When a robot's elbow overruns, one of two such parts in its housing strikes a rubber buffer on the upper arm. Datum: the hole's axis and the housing's face.

- The hole is 16 mm across and 31 mm deep.
- The buffer's face is 26 mm wide and lies from 3.5 to 18.5 mm above the housing. It arrives square on, 8 mm from the hole's axis.
- Rubber that is struck by something narrower is cut into.
- A step in the housing runs 11.66 mm from the axis. Its direction is 132° round from that of the buffer, to the left at one hole and to the right at the other.
- The arm passes 19 mm above the housing.
- A crash brings 57 J, which the buffer takes in 9 mm.
- It must never turn, and must come out with a puller.
- 600 a year.

57 J over 9 mm is 6.3 kN on average, and about 12.7 kN at the end if the force rises evenly. It acts some 10 mm above the housing. In a 16 mm shank that is 12,700 x 10.25/402 = 324 MPa, and rubber stiffens, so the true peak is higher. S355 has nothing in reserve. Quenched and tempered 42CrMo4 has about twice that strength.

The shank is turned 0.04 mm over size for a press fit, 32 mm long. A round pin would sink into the buffer, so the 16 mm high head, from 32 mm bar, is milled with a flat face as wide as the buffer. The face stands 0.5 mm proud of the shank and touches first. With 31 mm of the shank pressed in, the head ends 17 mm above the housing, 2 mm under the arm. The buffer reaches 1.5 mm higher than that, and a sharp top edge on the head would cut into it. The top edge of the flat face is therefore rounded to a radius of 2 mm, straight across its whole width.

A flank on the head lies 0.2 mm from the step and stops the pin from turning. It is repeated on the other side, so one part serves both holes. An M8 thread takes the puller.

CAD program (build123d, mm):

```python
"""Stop pin. z = 0 is the end of its shank, down in the hole; the housing's face lies at z = 31."""

import math
from functools import cache
from typing import NamedTuple
from build123d import *

WAYS = {"+X": (1, 0, 0), "-X": (-1, 0, 0), "+Y": (0, 1, 0), "-Y": (0, -1, 0), "+Z": (0, 0, 1), "-Z": (0, 0, -1)}
PITCH = {3: 0.5, 4: 0.7, 5: 0.8, 6: 1, 8: 1.25, 10: 1.5, 12: 1.75, 14: 2, 16: 2}
CUT = Mode.SUBTRACT


def spot(way, at, a=0, b=0):
    return Vector({"X": (at, a, b), "Y": (a, at, b), "Z": (a, b, at)}[way[1]])


def on(way, at, a=0, b=0, turn=0):
    """A place on a face, its z pointing out of it."""
    return Plane(spot(way, at, a, b), (0, 1, 0) if way[1] == "X" else (1, 0, 0), WAYS[way]).location * Rot(0, 0, turn)


def sign(way):
    return 1 if way[0] == "+" else -1


def polar(r, angle, a=0, b=0):
    return a + r * math.cos(math.radians(angle)), b + r * math.sin(math.radians(angle))


def ahead(r, angle, by, a=0, b=0):
    """A place off the radius at that angle, anticlockwise along the tangent."""
    return polar(by, angle + 90, *polar(r, angle, a, b))


def circle_of(pcd, angles, start=0, a=0, b=0):
    """Places on a bolt circle: so many at even steps, or at the angles listed."""
    angles = [start + k * 360 / angles for k in range(angles)] if isinstance(angles, int) else angles
    return tuple(polar(pcd / 2, t, a, b) for t in angles)


def both(size, centre=0):
    return centre - size, centre + size


def hull(*circles):
    """A closed path, anticlockwise and taut round circles (a, b, radius); a negative radius is a hollow."""
    normals = []
    for (a, b, r), (c, d, s) in zip(circles, circles[1:] + circles[:1]):
        normals.append(math.degrees(math.atan2(d - b, c - a) - math.acos((r - s) / math.hypot(c - a, d - b))))
    bends = []
    for k, (a, b, r) in enumerate(circles):
        sweep = (normals[k] - normals[k - 1]) % 360 - 360 * (r < 0)
        start, middle, end = (Vector(*polar(r, normals[k - 1] + f * sweep, a, b)) for f in (0, 0.5, 1))
        bends.append((start, middle if r else None, end))
    return linked(bends)


def linked(bends):
    runs = []
    for (start, middle, end), (following, _, _) in zip(bends, bends[1:] + bends[:1]):
        if middle is not None:
            runs.append(((start.X, start.Y), (middle.X, middle.Y), (end.X, end.Y)))
        if (following - end).length > 1e-6:
            runs.append(((end.X, end.Y), None, (following.X, following.Y)))
    return tuple(runs)


def sketch(way, at, path):
    """The face inside a closed path."""
    start, middle, end = path[0]
    if len(path) == 1:
        edges = [Edge.make_circle(math.dist(start, middle) / 2, Plane(on(way, at, (start[0] + middle[0]) / 2, start[1])))]
    else:
        edges = [Edge.make_three_point_arc(*(spot(way, at, *p) for p in run)) if run[1] else Edge.make_line(spot(way, at, *run[0]), spot(way, at, *run[2]))
                 for run in path]
    face = Face(Wire(edges))
    return face if face.normal_at().dot(Vector(WAYS[way])) > 0 else -face


def pad(axis, start, end, *paths, draft=0, mode=Mode.ADD):
    """Extrudes paths along an axis from one level to another, narrowing by the draft."""
    extrude([sketch(("+" if end > start else "-") + axis, start, path) for path in paths], abs(end - start), taper=draft, mode=mode)


def chamfered(profile):
    """A turned profile of (radius, level) or (radius, level, chamfer) as plain points."""
    points = []
    for k, corner in enumerate(profile):
        here = Vector(*corner[:2])
        sides = (profile[k - 1], profile[(k + 1) % len(profile)])
        points += [here + (Vector(*p[:2]) - here).normalized() * corner[2] for p in sides] if len(corner) > 2 and corner[2] else [here]
    return [(p.X, p.Y) for p in points]


def half_section(profile):
    return Face(Wire.make_polygon([(r, 0, z) for r, z in chamfered(profile)]))


def spin(profile, axis="Z", a=0, b=0, mode=Mode.ADD):
    """Revolves a profile of (radius, level) about an axis through (a, b)."""
    place = on("+" + axis, 0, a, b)
    revolve(half_section(profile).moved(place), Axis(place), mode=mode)


class Holes(NamedTuple):
    """Like holes in one face. sink: diameter and height of the counterbore or spot face over that face."""
    way: str
    at: float
    spots: tuple
    d: float
    depth: float
    kind: str = "drill"
    through: bool = True
    sink: tuple = ()
    fine: float = 0
    point: float = 140

    @property
    def pitch(self):
        return self.fine or PITCH[self.d]

    @property
    def core(self):
        """Diameter and full depth of the drilled hole."""
        if self.kind == "tap":
            return round(self.d - self.pitch + 0.001, 1), self.depth + 3 * self.pitch * (not self.through)
        return (round(self.d - (0.2 if self.d < 13 else 0.5), 1), self.depth + 1.5 * (not self.through)) if self.kind == "ream" else (self.d, self.depth)

    def places(self, lift=0):
        return [on(self.way, self.at + sign(self.way) * lift, *p) for p in self.spots]

    def cutters(self):
        (core, deep), r = self.core, self.d / 2
        mouth = [(0, self.sink[1]), (self.sink[0] / 2, self.sink[1]), (self.sink[0] / 2, 0)] if self.sink else [(0, 0)]
        run_out = [(core / 2, -self.depth), (core / 2, -deep)] if core != self.d else []
        tip = [(0, -self.depth)] if self.through else [*run_out, (0, -deep - core / 2 / math.tan(math.radians(self.point / 2)))]
        cutter = Solid.revolve(half_section([*mouth, (r, 0), (r, -self.depth), *tip]), 360, Axis.Z)
        return [cutter.moved(place) for place in self.places()]

    def threads(self):
        return [{"male": False, "d": self.d, "pitch": self.pitch, "from": list(p.position), "to": list(q.position)}
                for p, q in zip(self.places(), self.places(-self.depth))]


def tapped(way, at, spots, m, depth, through=False, **more):
    return Holes(way, at, spots, m, depth, "tap", through, **more)


def reamed(way, at, spots, d, depth, through=False):
    return Holes(way, at, spots, d, depth, "ream", through)


def machine(*features):
    for feature in features:
        add(feature.cutters(), mode=CUT)


CENTRE = ((0, 0),)
J3_STOP_RADIUS = 96
STOP_PIN, STOP_PIN_LENGTH, STOP_PIN_PRESS = 16, 48, 0.04
STRIKER_BAR, STRIKER_HEIGHT, STRIKER_PROUD, STRIKER_FLANK, STRIKER_PLAY = 32, 16, 0.5, 12, 0.2  # the pin's flat-faced head
STRIKER_EDGE = 2  # radius of the face's top edge, past which the buffer reaches
J3_BUFFER = (26, 15, 15)
J3_STOP_PINS = (132, 48)  # where the pins stand in the elbow's cheek
CHEEK_FACE = -64
CHEEK_STEP = 83
J3_STOP_HOLES = reamed("-Y", CHEEK_FACE, circle_of(2 * J3_STOP_RADIUS, J3_STOP_PINS), STOP_PIN, 31)


def mirrored(half):
    return (*half, *((-c[0], *c[1:]) for c in half[::-1]))


PIN_SHANK = STOP_PIN_LENGTH - STRIKER_HEIGHT
PIN = [(0, 0), ((STOP_PIN + STOP_PIN_PRESS) / 2, 0, 1), ((STOP_PIN + STOP_PIN_PRESS) / 2, PIN_SHANK), (STRIKER_BAR / 2, PIN_SHANK),
       (STRIKER_BAR / 2, STOP_PIN_LENGTH), (0, STOP_PIN_LENGTH)]
PULLER_THREAD = tapped("+Z", STOP_PIN_LENGTH, CENTRE, 8, 10)


def striker_outline(grow=0):
    """The stop pin's head meets the buffer's whole width with its face toward +y. One flank lies along the cheek's step, which clocks it"""
    r, to_flank = 1, CHEEK_STEP - J3_STOP_HOLES.spots[0][1] - STRIKER_PLAY
    flank = [ahead(to_flank - r, 90 - J3_STOP_PINS[0], by) for by in both(STRIKER_FLANK / 2)]
    return hull(*mirrored([(*p, r + grow) for p in (*flank, (J3_BUFFER[0] / 2 - r, STOP_PIN / 2 + STRIKER_PROUD - r))]))


def striker_side():
    """The pin from its side, with the face's top edge rounded. The rest stands just clear of the pin, so that only the round cuts"""
    back, face, top = -STRIKER_BAR / 2, STOP_PIN / 2 + STRIKER_PROUD + 0.01, STOP_PIN_LENGTH + 0.01
    return hull((back, -1, 0), (face, -1, 0), (face - STRIKER_EDGE, top - STRIKER_EDGE, STRIKER_EDGE), (back, top, 0))


@cache
def make_stop_pin():
    with BuildPart() as pin:
        spin(PIN)
        pad("Z", 0, STOP_PIN_LENGTH, striker_outline(), mode=Mode.INTERSECT)
        pad("X", *both(STRIKER_BAR / 2), striker_side(), mode=Mode.INTERSECT)
        machine(PULLER_THREAD)
    return pin.part


result = make_stop_pin()
```
